- One of two equal halves that meet at the mid-plane and form a caster roller under the nose of a robotic lawn mower.
- The roller is 76 mm across at its middle and carries up to 53 N over turf, paving and stones at 0.44 m/s.
- It swivels freely and must not cut into the grass as it turns.
- Measured from the mid-plane: the fork's inner faces stand at 24.8 mm.
- Each half holds a flanged plain bush for an 8 mm pin: 10 mm outside, 9 mm long in its seat, flange 15 mm across and 1 mm thick on the outer side.
- Always outdoors, in wet grass and grit.
- 80,000 a year.

A solid roller would be a thick lump of plastic that sinks as it cools. Split at the middle, each half is an open cup with a 3.2 mm wall that comes straight out of its mould, and one mould makes both halves. Glass-filled nylon carries the load and resists grit.

The tread is 22.5 mm wide on each half, so the roller spreads its 53 N over a broad track. It falls from 38 mm radius at the middle to 32.5 mm at the side, with a rounded corner, so that no edge digs in while the caster swivels.

Six ribs, 2.4 mm thick, join hub and tread. At 23 mm from the axis one side has a peg and the other a hole. When a second half is turned over, they find each other and line up the joint for ultrasonic welding. Flat nylon faces don't weld reliably, so the rim's end face has a pointed ridge, 0.7 mm high and 0.8 mm wide at its foot, along the half circle on the peg's side; it meets the flat half of the other rim and melts away. Its point is 60 degrees, since nylon sets quickly and a blunter ridge of 90 degrees starts the melt less surely. The peg is 2.5 mm long, so it is already 1.8 mm deep in its hole when the ridge touches. Spread over the 3.2 mm rim, the melt leaves a film of about 0.09 mm.

The bush seat is reamed to 10 mm. The hub ends at 23.4 mm; with the 1 mm flange that leaves 0.4 mm to the fork, of which half the weld's film takes about 0.04 mm.

The part in build123d (millimetres):

```python
"""Roller half. Two are welded face to face; a peg of each enters the hole of the other. spare: what the moulding leaves in the seat of the bush, to be reamed."""

import math
from build123d import *

DRAFT = 1  # degrees, on walls
RIB_DRAFT = 0.55  # degrees, on ribs, bosses and bores
ROLLER_R = 38


def lean(height, draft=DRAFT):
    return abs(height) * math.tan(math.radians(draft))


def polar(radius, angle, centre=(0, 0)):
    return centre[0] + radius * math.cos(math.radians(angle)), centre[1] + radius * math.sin(math.radians(angle))


def outline(corners, z=0, inset=0):
    """A closed wire through corners (x, y, radius), drawn in by inset."""
    pts = [Vector(c[0], c[1], z) for c in corners]
    hand = math.copysign(1, sum(a.cross(b).Z for a, b in zip(pts, pts[1:] + pts[:1])))
    runs = []
    for k, (p, corner) in enumerate(zip(pts, corners)):
        a, b = (p - pts[k - 1]).normalized(), (pts[(k + 1) % len(pts)] - p).normalized()
        p += Vector(0, 0, hand).cross(a + b) * (inset / (1 + a.dot(b)))
        if len(corner) < 3 or not corner[2]:
            runs.append([p])
            continue
        r, half = max(corner[2] - inset * math.copysign(1, a.cross(b).Z * hand), 0.3), math.acos(a.dot(b)) / 2
        runs.append([p - a * (r * math.tan(half)), p + (b - a).normalized() * (r / math.cos(half) - r), p + b * (r * math.tan(half))])
    edges = []
    for run, following in zip(runs, runs[1:] + runs[:1]):
        edges += [Edge.make_three_point_arc(*run)] if len(run) == 3 else []
        edges.append(Edge.make_line(run[-1], following[0]))
    return Wire(edges)


def tiers(corners, levels, at=Plane.XY):
    """The outline lofted through levels (z, inset)."""
    return Solid.make_loft([at * outline(corners, z, inset) for z, inset in levels], ruled=True)


def pad(corners, z0, z1, inset=0, draft=DRAFT, at=Plane.XY):
    """The outline at z0, extruded to z1 and narrowing by the draft."""
    return tiers(corners, [(z0, inset), (z1, inset + lean(z1 - z0, draft))], at)


def turned(profile, centre=(0, 0), at=Plane.XY):
    """A profile of (radius, z, corner radius) revolved about an upright axis."""
    return at.location * Pos(*centre) * Solid.revolve(Plane.XZ * Face(outline(profile)), 360, Axis.Z)


def peg(centre, d, z0, z1, draft=RIB_DRAFT, at=Plane.XY):
    """A round boss or core pin, d across at z0 and narrowing to z1."""
    return turned([(0, z0), (d / 2, z0), (d / 2 - lean(z1 - z0, draft), z1), (0, z1)], centre, at)


def lead_in(d, mouth, toward, centre=(0, 0), size=0.5, at=Plane.XY):
    """The chamfer of a bore d across, which runs from the height mouth toward another."""
    end = mouth + math.copysign(size + 0.4, toward - mouth)
    return turned([(0, mouth), (d / 2 + size, mouth), (d / 2 - 0.4, end), (0, end)], centre, at)


def rib(a, b, thick, z0, z1, at=Plane.XY):
    """A rib from a to b, thick at its root z0."""
    a, b = Vector(*a), Vector(*b)
    side = Vector(0, 0, 1).cross(b - a).normalized() * (thick / 2)
    return pad([tuple(p)[:2] for p in (a - side, b - side, b + side, a + side)], z0, z1, draft=RIB_DRAFT, at=at)


BUSH_D = 10
ROLLER_HALF, ROLLER_HUB = 22.5, 23.4  # half widths of the tread and of the hub
RIDGE_WIDE, RIDGE_HIGH = 0.8, 0.7  # the welding ridge, which melts away
spare = 0

wall, face = 3.2, ROLLER_HALF
tread = lambda w: [(ROLLER_R - w, 0), (ROLLER_R - w - 0.3, 8, 30), (ROLLER_R - w - 5.5 + w / 4, face - w, 5 - w)]
with BuildPart() as half:
    add(turned([(0, 0), *tread(0), (9, face), (8, ROLLER_HUB), (0, ROLLER_HUB)]))
    add(turned([(7.6, 0), *tread(wall), (8, face - wall)]) - [rib(polar(6, a), polar(36.5, a), 2.4, face, 0) for a in range(0, 360, 60)], mode=Mode.SUBTRACT)
    add([peg((0, y), 6.4, face - 1, 0) for y in (-23, 23)] + [peg((0, 23), 3, 0, -2.5)])
    # the ridge runs along the middle of the rim on the peg's side, and stops just short of the other half's ridge
    middle = ROLLER_R - wall / 2
    add(turned([(middle - RIDGE_WIDE / 2, 0), (middle, -RIDGE_HIGH), (middle + RIDGE_WIDE / 2, 0)]) & pad([(-40, 0.3), (40, 0.3), (40, 40), (-40, 40)], -2, 1, draft=0))
    add([peg((0, 0), BUSH_D - spare, ROLLER_HUB, 0, RIB_DRAFT * bool(spare)), lead_in(BUSH_D, ROLLER_HUB, 0), peg((0, -23), 3.2, 0, face - wall), peg((0, 23), 2.4, face, 2.5)], mode=Mode.SUBTRACT)

result = half.part
```
